Four battery packs, 9.6 kg together, ride on a floor in a drone's nose. Datum: centre line and middle plane of the rear frame; dimensions in mm.
- The floor spans to a front frame at 313.5. Both frames are 4 thick, with slots 20.2 x 4.2 at 30 either side of centre.
- The fuselage skin lies about 120 from centre at the rear and 90 at the front, and may be bonded to.
- The packs cover 180 x 210, centred at 159.5.
- A box round them has tabs 20 wide: end plates 6 thick at 49.5 and 269.5, tabs at ±55; side plates 4 thick at ±94, tabs at 69.5, 159.5 and 249.5.
- Two straps, 25 x 1.5, loop under the floor at 104.5 and 214.5, close beside the packs.
- Design for 3 g, about 280 N. Low mass matters.
- Yearly need: 150.

Everything that meets this floor is flat and arrives on tabs, so a laser-cut plate suits it. I use 4 mm plywood, which is light, bonds well and matches the frames' slots.

Two tabs at each end enter the frames, and the long edges follow the skin. The 280 N therefore leaves through bonds all round, not through the tabs alone. Slots for the box are 0.2 mm larger than its tabs, enough for glue and still close enough to locate it. The strap slots are 27 x 4 mm, so that the webbing threads through easily.

Under each column of packs I cut a window of 160 x 50 mm. A pack is 90 mm wide and keeps a 20 mm ledge on either side. The two windows save about 40 g.

CAD program (CadQuery, mm):

```python
"""Battery floor. y points to the nose, and the rear frame's middle plane lies at y = 152.5; z = 0 is the middle of the plate."""

import math
import cadquery as cq

HULL = 1.15
BOND = 0.12
DRAFT = math.tan(math.radians(2))
PLY = 4
PLY_THICK = 6
NOSE_Y, NOSE_Z, TAIL_Y, THRUST_Z, TAIL_R = 650, 213, -1140, 305, 38
HULL_ROWS = [
    (NOSE_Y, 0, NOSE_Z, NOSE_Z, 2), (640, 26, 188, 238, 2), (610, 56, 162, 269, 2.1), (560, 85, 137, 301, 2.2),
    (480, 110, 117, 334, 2.3), (360, 130, 102, 363, 2.3), (200, 141, 96, 385, 2.3), (0, 142, 98, 391, 2.3),
    (-150, 133, 110, 386, 2.3), (-300, 116, 133, 376, 2.3), (-450, 96, 163, 366, 2.3), (-600, 74, 197, 356, 2.3),
    (-750, 56, 226, 348, 2.3), (-900, 45, 248, 344, 2.2),
    *[(y, TAIL_R, THRUST_Z - TAIL_R, THRUST_Z + TAIL_R, 2) for y in (-1090, TAIL_Y - 20)]]
CONE_Y = -880
NOSE_FRAME_Y = 466
BAY_FRONT_Y = 152.5
TAB_W = 20
TAB_PLAY = 0.2
BATTERY_FLOOR_Z = 158
BATTERY, BATTERY_Y, BATTERY_PLAY, STRAP_W, STRAP_T, STRAP_PITCH = (90, 210, 65), 312, 2, 25, 1.5, 110
RAIL_TABS = (-90, 0, 90)
ROOT_X = 150


def smooth(xs, values, x):
    """The value at x on a cubic through the given ones that never overshoots them."""
    rates = [(b - a) / (q - p) for a, b, p, q in zip(values, values[1:], xs, xs[1:])]
    slopes = [rates[0], *(2 * p * q / (p + q) if p * q > 0 else 0 for p, q in zip(rates, rates[1:])), rates[-1]]
    k = max([0] + [i for i in range(len(rates)) if xs[i] <= x])
    step = xs[k + 1] - xs[k]
    t = (x - xs[k]) / step
    return ((1 + 2 * t) * (1 - t) ** 2 * values[k] + t * (1 - t) ** 2 * step * slopes[k]
            + t * t * (3 - 2 * t) * values[k + 1] + t * t * (t - 1) * step * slopes[k + 1])


def spline(points, tangents):
    return cq.Edge.makeSpline([cq.Vector(*p) for p in points], tangents=tangents,
                              parameters=[float(i) for i in range(len(points))], scale=False)


def swell(turn, fullness):
    """The point of the unit superellipse in that direction."""
    c, s = math.cos(turn), math.sin(turn)
    radius = (abs(c) ** fullness + abs(s) ** fullness) ** (-1 / fullness)
    return radius * c, radius * s


def hull_row(y):
    """Half width, keel, crown and fullness of the fuselage at y."""
    run = [math.sqrt(NOSE_Y - row[0]) for row in HULL_ROWS]
    return [smooth(run, column, math.sqrt(max(NOSE_Y - y, 0))) for column in list(zip(*HULL_ROWS))[1:]]


def hull_station(y, inset):
    """The row that lies inset under the skin at y, with its own y first."""
    row, fore, aft = hull_row(y), hull_row(y + 0.05), hull_row(y - 0.05)
    slopes = [(a - b) / 0.1 for a, b in zip(fore, aft)]
    shift = inset * slopes[0] / math.hypot(1, slopes[0])
    return [y + shift, *(v + s * shift + way * inset * math.hypot(1, s) for v, s, way in zip(row, slopes, (-1, 1, -1, 0)))]


def hull_point(row, turn):
    """x and z on a fuselage section; crown and keel lean in from the seam by the draft."""
    half, keel, crown, fullness = row
    u, v = swell(turn, fullness)
    lean = DRAFT * min(1, (fullness - 2) / 0.2)  # a round section has draft of itself
    return half * u, (keel + crown) / 2 + ((crown - keel) / 2 - lean * half * abs(u) * (1 - abs(u))) * v


def hull_ring(y, row):
    """A fuselage section."""
    points = [hull_point(row, math.radians(a)) for a in range(-90, 91, 15)]
    pace = row[0] * math.radians(15)
    return cq.Wire.assembleEdges([
        spline([(way * x, y, z) for x, z in points[::way]],
               [cq.Vector(way * pace, 0, way * DRAFT * pace), cq.Vector(-way * pace, 0, way * DRAFT * pace)])
        for way in (1, -1)])


def hull_body(inset=0.0):
    """The bare fuselage, inset under its skin."""
    first, last, count = 0.9, math.sqrt(NOSE_Y - CONE_Y), 26  # close together at the nose, then even along the tail cone
    ys = [NOSE_Y - (first + (last - first) * k / count) ** 2 for k in range(count)] + list(range(CONE_Y, HULL_ROWS[-1][0] - 1, -40))
    stations = [hull_station(y, inset) for y in ys]
    return cq.Solid.makeLoft([hull_ring(y, row) for y, *row in stations])


WIDE_TABS, NARROW_TABS = (-55, 55), (-30, 30)


def floor_outline(rear, front, width, z):
    """A floor between two frames, out to the skin at height z, as a flat face."""
    sheet = cq.Workplane("XY", origin=(0, (rear + front) / 2, z)).rect(width, front - rear - PLY).val()
    room = hull_body(HULL + BOND).intersect(cq.Face.makeFromWires(sheet)).Faces()[0]
    return room.moved(cq.Location(cq.Vector(0, 0, -z)))


STRAP_Y = (BATTERY_Y - STRAP_PITCH / 2, BATTERY_Y + STRAP_PITCH / 2)
STOP_Y = tuple(BATTERY_Y + way * (BATTERY[1] / 2 + BATTERY_PLAY + PLY_THICK / 2) for way in (-1, 1))
RAIL_X = BATTERY[0] + STRAP_T + 0.5 + PLY / 2

outline = floor_outline(BAY_FRONT_Y, NOSE_FRAME_Y, 4 * ROOT_X, BATTERY_FLOOR_Z - PLY / 2)

tabs = (
    cq.Workplane("XY")
    .pushPoints([(x, y) for x in NARROW_TABS for y in (BAY_FRONT_Y, NOSE_FRAME_Y)])
    .box(TAB_W, PLY, PLY)
)

openings = (
    cq.Workplane("XY", origin=(0, 0, -PLY / 2))
    .pushPoints([(way * (BATTERY[0] + STRAP_T / 2), y) for way in (-1, 1) for y in STRAP_Y])
    .rect(PLY, STRAP_W + 2)
    .pushPoints([(x, y) for x in WIDE_TABS for y in STOP_Y])
    .rect(TAB_W + TAB_PLAY, PLY_THICK + TAB_PLAY)
    .pushPoints([(x, BATTERY_Y + y) for x in (-RAIL_X, RAIL_X) for y in RAIL_TABS])
    .rect(PLY + TAB_PLAY, TAB_W + TAB_PLAY)
    .pushPoints([(way * BATTERY[0] / 2, BATTERY_Y) for way in (-1, 1)])
    .slot2D(160, 50, 90)
    .extrude(PLY)
)

floor = (
    cq.Workplane(obj=outline).extrude(PLY / 2)
    .union(cq.Workplane(obj=outline).extrude(-PLY / 2))
    .union(tabs)
    .cut(openings)
)

result = floor
```
